- One of three phases, joined in delta, of a motor that must turn at 2,550 rpm per volt; six pole pairs, about 12.8 µWb a tooth.
- Datum: mounting face z = 0, shaft axis, leads along +x.
- It sits on three teeth, at 25°, 145° and 265° from +x. With insulation they are 1.65 mm wide, from 4.65 to 7.1 mm off the axis; the core spans z 5.6 to 11.6.
- The neighbouring teeth, 40° away, carry the other phases' coils.
- Its ends go into solder joints at y 0 and y 2.05, x 6.4 to 8.4, z 2.0.
- Below the core stands a neck of 8.0 mm diameter, on a flange that is 10 mm across between its screw lugs and reaches z 2.5. The other phases' links circle it at z 4.2 and 3.9.
- Mounting screws, 6 mm off the axis at 45° and 135° to either side of +x, may reach z 3.3. The rotor's roof is at z 14.4.
- 2 A at the leads lasting, 5 A in bursts; up to 80 °C around it.
- 1,000 a year.

The speed sets the turns. 2,550 rpm/V is 3.74 mV s/rad, and 3.74e-3 / (6 x 12.8e-6 x 0.955) = 51 turns, so 17 on each tooth.

The phase is one length of enamelled copper wire, 0.25 mm bare, wound directly on the teeth, so there is no joint between its coils. About 1.05 m of it has 0.37 ohm, which in delta gives 0.25 ohm between leads.

The turns lie in layers of eight, five and four. The upper layers keep away from the root, where the slot is narrow, and leave about 0.57 mm to an equal coil on the next tooth. The coils' ends reach z 3.9 and 13.3, clear of screws and roof.

The links between teeth circle the neck at about 4.3 mm from the axis and z 4.5, above the other phases' links and inside the screws. The tails drop to their joints at x 5.5.

The model, in CadQuery:

```python
"""Winding A."""

import cadquery as cq
from math import cos, degrees, radians, sin, tan

GLUE = 0.02  # bond line
TEETH = 9
TOOTH_PITCH = 360 / TEETH
FIRST_TOOTH = 25  # degrees from the lead exit
ROOT_D = 8.9
TOOTH_W = 1.25
SHEET_T = 0.2
SHEETS = 30
STACK_Z = 5.6
STACK_TOP = STACK_Z + SHEETS * SHEET_T
COAT_T = 0.2  # in the slots
PHASES = 3
WIRE_D = 0.25
WIRE_PITCH = 0.31  # grade 2 enamel makes the wire 0.3 overall
LAYERS = (range(0, 8), range(6, 1, -1), range(3, 7))  # places of the turns along the tooth, layer by layer
FIRST_TURN = ROOT_D / 2 + COAT_T + 2 * GLUE  # from the axis
WIRE_R = 0.4  # sharp bends of the links and tails
SWING_R, SWING_ANGLE = 3.0, 35  # their gentle bends, and the degrees up to which a bend is gentle
NECK_WAY = 4.4  # from the axis
LINK_WAY = (20, 50, 80)  # corners of a link, in degrees from the tooth that it leaves
LINK_Z = 4.5  # level 0; each further level is one wire lower, and the links of A, B and C take 0, 1 and 2
DROP_X, DROP_LEVEL = 5.5, 4  # the tails drop to their joints from here
TAILS = (
    ((0, 1, []), (1, 3, [(NECK_WAY, angle) for angle in range(-55, 21, 25)])),
    ((1, 3, [(NECK_WAY, 30)]), (-1, 1, [(6.6, -34)])),
    ((-1, 4, [(NECK_WAY, angle) for angle in range(65, -11, -25)]), (0, 1, [])),
)
SADDLE_T = 0.8
LEAD_D = 1.7  # 22 AWG in silicone, rated 200 C
JOINT_PITCH = 2.05
TAIL_X = 8.4  # the tails end inside the solder
JOINT_SLEEVE_T = 0.15
SLEEVE_T = 0.2
JOINT_D = LEAD_D + 2 * JOINT_SLEEVE_T
LEAD_Z = SADDLE_T + SLEEVE_T + JOINT_D / 2


def polar(r, angle, z=0.0):
    return cq.Vector(r * cos(radians(angle)), r * sin(radians(angle)), z)


def coil_bends(tooth):
    """The half circles over the ends of one tooth. The wire climbs on the -y side, steps out a layer on top, and moves on a place underneath."""
    side = TOOTH_W / 2 + COAT_T + (WIRE_D + GLUE) / 2
    turns = [(FIRST_TURN + place * WIRE_PITCH, side + layer * WIRE_PITCH) for layer, places in enumerate(LAYERS) for place in places]
    bends = []
    for (x, y), (next_x, next_y) in zip(turns, turns[1:] + turns[-1:]):
        bends += [
            cq.Edge.makeTangentArc(cq.Vector(x, -y, STACK_TOP), cq.Vector(0, 0, 1), cq.Vector(x, next_y, STACK_TOP)),
            cq.Edge.makeTangentArc(cq.Vector(x, next_y, STACK_Z), cq.Vector(0, 0, -1), cq.Vector(next_x, -next_y, STACK_Z)),
        ]
    return [bend.rotate(cq.Vector(0, 0, 0), cq.Vector(0, 0, 1), FIRST_TOOTH + tooth * TOOTH_PITCH) for bend in bends[:-1]]


def corner_bends(points):
    """The arcs that round the corners of a line through points."""
    bends = []
    for before, corner, after in zip(points, points[1:], points[2:]):
        inward, outward = (corner - before).normalized(), (after - corner).normalized()
        angle = inward.getAngle(outward)
        back = (SWING_R if degrees(angle) < SWING_ANGLE else WIRE_R) * tan(angle / 2)
        bends.append(cq.Edge.makeTangentArc(corner - inward * back, inward, corner + outward * back))
    return bends


def level_z(level):
    return LINK_Z - level * WIRE_PITCH


def under(foot, level):
    return cq.Vector(foot.x, foot.y, level_z(level))


def tail(foot, joint, level, way, side):
    """Corners from the foot of a coil to a solder joint; side is 1 for the wire on that joint's +y side and -1 for the other."""
    y = joint * JOINT_PITCH + side * WIRE_PITCH / 2
    return [
        foot,
        under(foot, level),
        *(polar(r, angle, level_z(level)) for r, angle in way),
        cq.Vector(DROP_X, y, level_z(DROP_LEVEL)),
        cq.Vector(DROP_X, y, LEAD_Z),
        cq.Vector(TAIL_X, y, LEAD_Z),
    ]


def link(tooth, a, b):
    """Corners from the last foot of a tooth's coil, in between the coils' ends and round the neck, to the first foot of the next."""
    level, angle = tooth % PHASES, FIRST_TOOTH + tooth * TOOTH_PITCH
    return [a, under(a, level), *(polar(NECK_WAY, angle + on, level_z(level)) for on in LINK_WAY), under(b, level), b]


def phase_tails(phase):
    """Corners of a phase's start and of its end, both in the way that the wire runs."""
    first = coil_bends(phase)[0].startPoint()
    last = coil_bends(phase + TEETH - PHASES)[-1].endPoint()
    start, end = TAILS[phase]
    return tail(first, *start, 1)[::-1], tail(last, *end, -1)


def winding_way(phase):
    """One wire from joint to joint: its first point, its bends in order, and its last point."""
    teeth = range(phase, TEETH, PHASES)
    coils = [coil_bends(tooth) for tooth in teeth]
    start, end = phase_tails(phase)
    bends = corner_bends(start)
    for tooth, coil, following in zip(teeth, coils, coils[1:]):
        bends += coil + corner_bends(link(tooth, coil[-1].endPoint(), following[0].startPoint()))
    return start[0], bends + coils[-1] + corner_bends(end), end[-1]


def bent_wire(first, bends, last, d=WIRE_D):
    starts = [first] + [bend.endPoint() for bend in bends]
    ends = [bend.startPoint() for bend in bends] + [last]
    straights = [cq.Edge.makeLine(a, b) for a, b in zip(starts, ends)]
    path = cq.Wire.assembleEdges([edge for pair in zip(straights, bends) for edge in pair] + straights[-1:])
    return (
        cq.Workplane(cq.Plane(origin=first, normal=straights[0].tangentAt(0)))
        .circle(d / 2)
        .sweep(path, transition="transformed", clean=False)
    )


result = bent_wire(*winding_way(0))
```
